A camera on a robot's mast tilts in a bent sheet yoke. A servo carries one leg of the yoke and fixes it sideways; this part is the bearing for the other leg. Take that leg's outer face as datum. The leg is 3.04 mm thick, with a 10.2 mm hole and four M3 threads on an 18 mm circle. Further in, 6.04 mm from the datum, begins the mast head's fixed cover, 6.35 mm thick with an 8 mm bore. The part goes in from outside and turns with the yoke, from -45 to +90 degrees at 45 degrees a second. Yoke and camera weigh about 1.5 kg; allow 5 g for knocks. The yoke is bent, so its legs may stand a millimetre out. It lives in the rain, 30 a year. The head behind the cover holds servos and wiring, and is to be sealed to IP65.

Since the servo already locates the yoke, a second shoulder against the cover would fight it whenever the bend is out. So this pin carries only radial load and floats endways. Its shoulder stops 1.2 mm short of the cover, more than the expected error. The float doesn't help a leg that leans, though: a millimetre over the 42 mm from bend to pin is 1.4 degrees, and the journal's 0.05 mm of play in the bore allows only 0.49. So the fitter first sets the legs square, this one to 0.3 mm over that length, until the pin, still without its O-ring, goes in with its flange flat and doesn't bind.

The journal is 7.95 mm across and 8 mm long, enough to pass right through the cover's bore with that gap. In a knock from below, half of 1.5 kg at 5 g is 37 N. The seal leaves 3.8 mm of journal to bear that, at 1.2 MPa, or 1.7 with the leg a millimetre out. That is little for so slow a pivot, so it can run without a bush.

A plain journal's play would let water past it into the head, so this one has a groove for an O-ring 5.5 x 1.5. The groove is 5.6 mm across its floor, which squeezes the ring's cord from 1.5 to 1.2 mm in the bore. It is 2 mm wide, with its middle 9.2 mm in from the datum, so that it stays in the bore when the leg is a millimetre out. I ask the cover's designer for a 0.5 mm lead-in at the outer end of the bore, where a square edge would cut the ring. The ring goes in greased.

A 10 mm step passes the leg's hole, and a flange 25 mm across and 5 mm thick takes the four M3 screws from outside. The pin can thus be fitted last, after the yoke is over the head.

I turn it in one piece from 303 stainless, which cuts easily and needs no coating that would wear off the journal.

The part in OpenSCAD (millimetres):

```openscad
// Tilt pin.

$fn = 96;
eps = 0.01;

T3 = 3.04;
CLEAR_3 = 3.4;
RUN = 0.05;

HEAD_X = 42;
HORN_SCREWS = [for (t = [45 : 90 : 315]) 18 / 2 * [cos(t), sin(t)]];
YOKE_X = HEAD_X + 3;
TILT_FLANGE = 5;
// the tilt pin floats in the head's cover: the gap at its shoulder, and its journal's length
TILT_FLOAT = 1.2;
TILT_JOURNAL = 8;
// groove for a greased O-ring 5.5 x 1.5: its depth from the cover's bore and its width, and its middle
CORD_GROOVE = [1.2, 2];
SEAL_Z = -9.2;

CHAMFER = 0.5;

step = HEAD_X + TILT_FLOAT - YOKE_X - T3;
end = step - TILT_JOURNAL;
journal_r = (8 - RUN) / 2;
floor_r = 8 / 2 - CORD_GROOVE[0];
low = SEAL_Z - CORD_GROOVE[1] / 2;
high = SEAL_Z + CORD_GROOVE[1] / 2;
shoulder_r = 10 / 2;
flange_r = 25 / 2;

module half_section() {
    polygon([
        [0, end],
        [journal_r - CHAMFER, end],
        [journal_r, end + CHAMFER],
        [journal_r, low],
        [floor_r, low],
        [floor_r, high],
        [journal_r, high],
        [journal_r, step],
        [shoulder_r, step],
        [shoulder_r, 0],
        [flange_r, 0],
        [flange_r, TILT_FLANGE - CHAMFER],
        [flange_r - CHAMFER, TILT_FLANGE],
        [0, TILT_FLANGE]
    ]);
}

module pin() {
    difference() {
        rotate_extrude() half_section();
        for (p = HORN_SCREWS)
            translate([p[0], p[1], -eps])
                cylinder(d = CLEAR_3, h = TILT_FLANGE + 2 * eps);
    }
}

pin();
```
